We need the spacer between a hand lever and its ball. Zero is the shoulder where the lever steps from 10 mm down to an 8 mm stud; the ball screws onto the stud's end and seats at 38.

A coil spring, 12.2 outside with 1 mm wire, lies round the lever below the shoulder and pushes against your lower end with 12 to 17 N. The sleeve that the spring drives has a 12.5 mm bore. It slides over you, up to 12 from the shoulder at rest and up to 19 when the cook lifts it. The ball may be pulled sideways with 100 N; the stud takes that bending. Hands, grease and wet cloths touch the piece all day. Quantity: 1,200 a year.

Two neighbours settle the diameter. It has to cover the spring's wire, which lies between 10.2 and 12.2 across, and still slide inside a 12.5 bore. At 12, less its chamfer, the flat end still reaches past the wire's middle at 11.2, and 0.25 a side is left for the sleeve.

12 mm is also a stock size, so I turn it from bright 304 bar and leave the outside as drawn: drill 8.2 for the stud, face to 38, part off. The ball then clamps it against the lever's shoulder.

Both outer edges have 0.3 chamfers. They lead the sleeve on and take off the sharp corner near the fingers, and are small enough to keep the spring's seat.

The model, in CadQuery:

```python
"""Lever neck. z runs from the axis that the lever turns about: the shoulder, zero in the brief, is at 146, and the ball's seat at 184."""

import cadquery as cq

BALL_AT = 197
BALL_SEAT = 13
NECK_D, NECK_AT, NECK_BORE = 12, 146, 8.2
LEVER_END = BALL_AT - BALL_SEAT

neck = (
    cq.Workplane("XY", origin=(0, 0, NECK_AT))
    .circle(NECK_D / 2)
    .extrude(LEVER_END - NECK_AT)
    .edges("%CIRCLE")
    .chamfer(0.3)
    .cut(
        cq.Workplane("XY", origin=(0, 0, NECK_AT))
        .circle(NECK_BORE / 2)
        .extrude(LEVER_END - NECK_AT)
    )
)

result = neck
```
